- Carries the torque of a holding brake's friction disc into a motor shaft, while the disc slides along it.
- Datum: a 16 mm shoulder on the shaft; all lengths run rearward from it.
- Shaft: 11.98 mm, with a 4 x 4 x 8 key centred at 4.4 mm, its top 7.5 mm from the axis.
- Disc: a square hole, 18.1 mm wide at its narrow end with corners of 3 mm, from 4 to 9.7 mm. It is pushed on blind, from the rear.
- A fixed board with a 26 mm hole surrounds the first millimetre. The brake's armature, which doesn't turn, begins at 10 mm.
- 1.8 N m in both directions, with no rattle on the shaft; up to 5000 rpm.
- Make 50,000 a year.

A square with a keyway has one section all along, which suits pressing and sintering: only the bore is ground and one thread tapped. Milled from bar, the same shape would cost far more at 50,000 a year.

The square is 18 mm with 3 mm corners, 0.1 under the disc's hole, so the disc can float. It is 9 mm long and overlaps the disc by 5, its lead-in included, ending 1 mm before the armature.

The square is turned so that one corner lies over the keyway. There 2.1 mm of metal is left at the keyway's corners; over a flat it would be 1.2. A second corner takes the M3 set screw, with 5.5 mm of thread, so a 5 mm screw is buried. Across the corners it measures 23 mm, clear of the 26 mm hole.

The keyway is left as sintered at 4.12 mm, so it has play on the key, and the set screw stops the rocking. The rear end has a 0.8 mm chamfer that finds the disc blind.

The part in build123d (millimetres):

```python
"""Brake hub. z = 0 is its rear end and z runs forward; the shaft's shoulder, the brief's datum, is at z = 9."""

from build123d import *

HUB_AF = 18
HUB_R = 3
HUB_L = 9
HUB_BORE = 12
HUB_LEAD_IN = 0.8
SET_SCREW_Z = 6
HUB_KEY_W = 4
HUB_KEY_ROOM = 1.8
HUB_KEY_PLAY = 0.12  # the hub's keyway is left as sintered; the set screw keeps the hub from rocking in it


def hub_outline(play=0, z=0):
    with BuildSketch(Plane.XY.offset(z)) as outline:
        RectangleRounded(HUB_AF + play, HUB_AF + play, HUB_R + play / 2, rotation=45)
    return outline.sketch


def hub_bore_outline(bore):
    with BuildSketch() as outline:
        Circle(bore / 2)
        RectangleRounded(HUB_KEY_W + HUB_KEY_PLAY, HUB_BORE / 2 + HUB_KEY_ROOM, 0.25, align=(Align.CENTER, Align.MIN))
    return outline.sketch


def brake_hub_compact(bore):
    with BuildPart() as hub:
        extrude(hub_outline(0, HUB_LEAD_IN), amount=HUB_L - HUB_LEAD_IN)
        extrude(hub_outline(-0.4, HUB_LEAD_IN), amount=-HUB_LEAD_IN, taper=45)  # the nose that finds the disc; a land spares the punch's edge
        extrude(hub_bore_outline(bore), amount=HUB_L, mode=Mode.SUBTRACT)
    return hub.part


with BuildPart() as hub:
    add(brake_hub_compact(HUB_BORE))
    with BuildSketch(Plane.YZ), Locations((0, SET_SCREW_Z)):
        Circle(3 / 2)
    extrude(amount=HUB_AF, mode=Mode.SUBTRACT)

result = hub.part
```
